This piece anchors the three braces of a folding tripod to the foot of its mast, an aluminium tube of 40 mm diameter and 1.4 mm wall; 20,000 are needed a year, for outdoor use. Measured from the tube's axis and lower end, the brace pivots lie 10 mm up at 120 degree spacing, in line with 6.2 mm holes in the tube; each brace is 3 mm thick with a 10.3 mm hole and its inner face 23.1 mm out, a stop tube of 45 mm diameter and 2 mm wall stands 23 mm up, and a sliding tube with guides 36.9 mm across must pass out below. Each brace pulls with up to 1.2 kN, outward and about 11 degrees upward, together they twist the piece about the tube with 45 N m, and the legs fold to about 28.5 mm from the axis, 30 degrees round from each pivot.

The piece needs three bearings, a tube seat and a stop against upward pull in one body, which suits an A380 die casting. It is powder coated outside; the seat is milled and the pivot ends are faced.

- **Seat:** 40.1 mm bore for the 40 mm tube. A 3 mm lip below it catches the tube's end, so the braces' upward pull goes straight into the tube. The lip's 37.6 mm mouth passes the 36.9 mm guides.
- **Trunnions:** 10 mm diameter for the 10.3 mm brace holes. They end 27.1 mm from the axis, 1 mm beyond the brace, so a washer can retain it without pinching.
- **Twist:** each trunnion is bored through for M6. A 10 mm screw under a 1.6 mm washer ends 18.7 mm from the axis, which puts its tip 1.3 mm into the tube's wall, or 1.1 mm at its sides, where it bears. That is shallow, so it needs a proof load.
- **Top face:** it reaches 22.5 mm radius and carries the stop tube's full wall.

CAD program (FreeCAD, mm):

```python
"""Base collar. Its origin is on the tube's axis at the height of the brace pivots, 10 mm above the tube's lower end."""

from math import radians, tan
import FreeCAD as App
import Part
from FreeCAD import Vector

CAST_DRAFT = 2  # die-cast walls
LEG_WAYS = (270, 30, 150)
BASE_R, BASE_HALF, BASE_LIP, BASE_SEAT_D, BASE_MOUTH_D = 23, 13, 3, 40.1, 37.6  # the sliding tube passes through the lip
TRUNNION_D = 10
TRUNNION_END = 27.1


def slope(length, angle=CAST_DRAFT):
    return length * tan(radians(angle))


def base_seat():
    lip, r = BASE_LIP - BASE_HALF, BASE_SEAT_D / 2
    mouth_r = BASE_MOUTH_D / 2
    mouth = Part.makeCone(mouth_r, mouth_r + slope(BASE_LIP), BASE_LIP, Vector(0, 0, -BASE_HALF))
    return mouth.fuse(Part.makeCylinder(r, BASE_HALF - lip, Vector(0, 0, lip)))


end_r = BASE_R - slope(BASE_HALF)
lower = Part.makeCone(end_r, BASE_R, BASE_HALF, Vector(0, 0, -BASE_HALF))
upper = Part.makeCone(BASE_R, end_r, BASE_HALF)
bottom = min(lower.Faces, key=lambda face: face.CenterOfMass.z)
collar = lower.makeFillet(2.5, bottom.Edges).fuse(upper)

trunnion_start = Vector(TRUNNION_END - TRUNNION_D, 0, 0)
trunnion = Part.makeCylinder(TRUNNION_D / 2, TRUNNION_D, trunnion_start, Vector(1, 0, 0))
bore = Part.makeCylinder(3, TRUNNION_D, trunnion_start, Vector(1, 0, 0))
for way in LEG_WAYS:
    collar = collar.fuse(trunnion.rotated(Vector(0, 0, 0), Vector(0, 0, 1), way + 90))
    collar = collar.cut(bore.rotated(Vector(0, 0, 0), Vector(0, 0, 1), way + 90))

result = collar.cut(base_seat()).removeSplitter()
Part.show(result)
```
